A drop flap on a laser cutter swings down 90° about its lower edge. Two of these parts, one near each end, stop it there and hold it level. Datum: the hinge line; depth inward, height upward, flap shut.

- Flap: inner face at depth 1.5, top edge at height 122. About 2 kg; a hand may lean on its edge with 100 N.
- Fixed stop plate above: depth 13.5 to 16.5, height 119 to 133. Above it a bar closes the way at height 133.
- Fixed sill with seal: up to depth 11, height 26.
- Chamber floor: height -30.
- Work table, pushed forward against its buffers: front edges at depth 120, height 57, and at depth 105, height 82. It also moves sideways, in line with either part. Its working travel ends 5 mm before the buffers.
- One of the pair carries a switch actuator by M4 screws at depth 26, heights 37 and 73.
- Nothing may touch during the swing.
- 200 a year, in sooty air.

A stay or chain would hang in the operator's way. A quadrant plate that swings out with the flap, with a hook at its inner end, needs no moving parts.

Everything follows from radii about the hinge. The outer edge, at 116 mm, passes under the stop plate's 119. The inner edge stays at 30 mm or more and clears the sill's corner at 28. The hook reaches out to 128 and catches the back of the stop when the flap is level, 5 mm below the bar. With the flap shut it lies 3.5 mm above the chamber floor.

The table sets the hook's length. Pushed against its buffers, it has an edge at √(120² + 57²) = 132.85 mm. A hook out to 131 would fit under the bar, but its lower corner would sweep a radius of √(131² + 26.5²) = 133.65 mm and hit that edge by 0.8 mm. Ending at 128, it sweeps √(128² + 26.5²) = 130.7 mm, clears the table by 2 mm there and by 6.5 mm within its working travel, and still laps the stop by 9 mm.

A hand over one cheek, with half the flap's weight, puts (100 x 122 + 10 x 61) / 123.5 = 104 N on that hook. The hook is 10 mm deep and 3 mm thick: 104 x 8.7 / 50 = 18 MPa.

So 3 mm S235 serves, laser cut and welded to the flap, then coated with it. Two 5.4 mm holes take clinch nuts for the actuator. Being flat, the same piece fits either end.

The part in CadQuery (millimetres):

```python
"""Flap cheek. The origin lies on the hinge line."""

import math
import cadquery as cq

SIDES = (-1, 1)
CLINCH_HOLE = {3: 4.2, 4: 5.4, 5: 6.4}
SEAM_Z = 670
SKIN = 1.5
RIB = 3
FLAP_BUFFER_L = 12
CATCH_Y = SKIN + FLAP_BUFFER_L + RIB  # the back of the flap stop
FLAP_CHEEK = (30, 116, 128)  # inner edge, outer edge and end of the hook, which clears the table at its buffers by 2
FLAP_HOOK = 10
FLAP_SILL_Y = 8
SWITCH_Y = 26
FLAP_SWITCH_Z = 725
SWITCH_BOLTS = 36


def switch_bolts(z):
    return [(SWITCH_Y, z + s * SWITCH_BOLTS / 2) for s in SIDES]


inner, outer, hook = FLAP_CHEEK
top, root, low = (SKIN, math.sqrt(outer ** 2 - SKIN ** 2)), (math.sqrt(outer ** 2 - CATCH_Y ** 2), -CATCH_Y), -CATCH_Y - FLAP_HOOK
middle = (outer * math.sqrt(0.5), outer * math.sqrt(0.5))

result = (
    cq.Workplane("YZ")
    .moveTo(*top)
    .threePointArc(middle, root)
    .lineTo(hook, -CATCH_Y)
    .lineTo(hook, low)
    .lineTo(outer - 2 * FLAP_HOOK, low)
    .lineTo(FLAP_SILL_Y + 2 * RIB, inner)
    .lineTo(SKIN, inner)
    .close()
    .pushPoints(switch_bolts(FLAP_SWITCH_Z - SEAM_Z))
    .circle(CLINCH_HOLE[4] / 2)
    .extrude(RIB)
)
```
